Technicians swap a robot's gripper as one unit. This is the half of the changer that stays on the arm.

Heights count from the arm's tool flange, angles from its pin hole.
- Tool flange to ISO 9409-1-50-4-M6: recess 31.5 H7, 8 mm deep; four M6 threads on a 50 mm circle at 45°; a 6 H7 hole on the same circle at 0°, for a diamond pin that is pressed into this half.
- The gripper's ring has a 64 mm bore and 85 mm outside, and lies from 7 to 18 mm. A plate with a slot for the wires lies on top.
- Four M3 screws come in radially through the ring, at 11 mm height, at 0°, 90°, 180° and 270°.
- A 4 mm pin fits the ring 36.5 mm from the axis, at 20°.
- A wire bundle of 6 mm passes along the axis. Its clamp has two 8.4 mm posts with M3 screws, on a 40 mm circle at 90° and 270°.
- Worst load: 19 N m, bending or twisting.
- Five a year.

Everything here is round and must be concentric, so I turn the disc from 6061 and drill it from both faces, and from the side for the radial threads.

A 31.46 mm spigot, 4 mm long, centres it in the flange. A pilot of 63.96 mm carries the ring, which seats on a shoulder at 7 mm. The pilot ends at 17.5 mm, so the plate above rests on the ring and not on it.

Inside is a cup 50 mm across, which just takes the clamp's posts. Its floor is 8.5 mm thick. M6 x 16 screws then enter the flange by 7.5 mm. Their heads need pockets that cut into the cup's wall and leave 1.5 mm there. The radial M3 threads lie midway between those pockets, in the full 7 mm wall.

Twisting goes through the 4 mm pin: 19 N m / 36.5 mm = 520 N, or 41 MPa of shear. In bending, opposite screws see 19 N m / 64 mm, about 300 N. The centre hole is 14 mm with chamfered edges for the wires.

CAD program (CadQuery, mm):

```python
"""Changer disc. z counts from the wrist's centre, so the tool flange's face, the brief's zero, lies at z = 75."""

import math
import cadquery as cq

FLANGE_Z = 75
SLIP, TIGHT, EDGE = 0.04, 0.02, 0.3  # play of a pilot, interference of a press fit, broken edge
DRILL_POINT = 140
TIE_PCD = 40
TIE_ANGLE = 90
TOOL_PCD = 50
TOOL_RECESS = 31.5
TOOL_PIN = (6, 12)
CHANGER_D, CHANGER_SEAM, CHANGER_TOP, CHANGER_LOCK_Z, CHANGER_LOCKS, CHANGER_LOCK = 85, 82, 93, 86, 4, (3, 16)
CHANGER_BORE = 14
CHANGER_PILOT = 64
CHANGER_FLOOR = 83.5
CHANGER_PIN = (4, 10)
CHANGER_PIN_AT = (36.5, 20)
CLEAR = {6: 6.6}


def changer_disc_profile():
    """The arm's half of the tool changer: a cup on whose floor the bus is tied."""
    spigot, r, pilot, top = (TOOL_RECESS - SLIP) / 2, CHANGER_D / 2 - 1.5, (CHANGER_PILOT - SLIP) / 2, CHANGER_TOP - 0.5
    bore, inner, bottom = CHANGER_BORE / 2, TOOL_PCD / 2, FLANGE_Z - 4
    return [
        (bore, bottom + 1), (bore + 1, bottom),
        (spigot - 0.5, bottom), (spigot, bottom + 0.5),
        (spigot, FLANGE_Z),
        (r - 2, FLANGE_Z), (r, FLANGE_Z + 2),
        (r, CHANGER_SEAM - EDGE), (r - EDGE, CHANGER_SEAM),
        (pilot, CHANGER_SEAM),
        (pilot, top - 0.5), (pilot - 0.5, top),
        (inner + EDGE, top), (inner, top - EDGE),
        (inner, CHANGER_FLOOR),
        (bore + 1, CHANGER_FLOOR), (bore, CHANGER_FLOOR - 1),
    ]


disc = cq.Workplane("XZ").polyline(changer_disc_profile()).close().revolve(360, (0, 0), (0, 1))

# through holes along z: tool screws, pin and bus ties
above = cq.Workplane("XY", origin=(0, 0, CHANGER_TOP))
pin_r, pin_angle = CHANGER_PIN_AT[0], math.radians(CHANGER_PIN_AT[1])
disc = (
    disc.copyWorkplane(above)
    .polarArray(TOOL_PCD / 2, 45, 360, 4)
    .cboreHole(CLEAR[6], 11, CHANGER_TOP - CHANGER_FLOOR)
    .copyWorkplane(above)
    .pushPoints([(pin_r * math.cos(pin_angle), pin_r * math.sin(pin_angle))])
    .hole(CHANGER_PIN[0] - TIGHT)
    .copyWorkplane(above)
    .polarArray(TIE_PCD / 2, TIE_ANGLE, 360, 2)
    .hole(3)
)

# blind reamed hole for the tool's pin, with the drill's point at its end
ream_r, ream_depth = (TOOL_PIN[0] - TIGHT) / 2, TOOL_PIN[1] / 2
drill_r, drill_depth = ream_r - 0.1, ream_depth + 0.6
tool_pin_hole = (
    cq.Workplane("XZ", origin=(TOOL_PCD / 2, 0, FLANGE_Z))
    .polyline([
        (0, 0), (ream_r, 0), (ream_r, ream_depth), (drill_r, ream_depth), (drill_r, drill_depth),
        (0, drill_depth + drill_r / math.tan(math.radians(DRILL_POINT / 2))),
    ])
    .close()
    .revolve(360, (0, 0), (0, 1))
)
disc = disc.cut(tool_pin_hole)

# radial lock screws through the pilot's wall
lock_hole = (
    cq.Workplane("YZ", origin=(TOOL_PCD / 2 - 0.75, 0, CHANGER_LOCK_Z))
    .circle(CHANGER_LOCK[0] / 2)
    .extrude((CHANGER_PILOT - TOOL_PCD) / 2 + 1.5)
)
for k in range(CHANGER_LOCKS):
    disc = disc.cut(lock_hole.rotate((0, 0, 0), (0, 0, 1), 360 * k / CHANGER_LOCKS))

result = disc
```
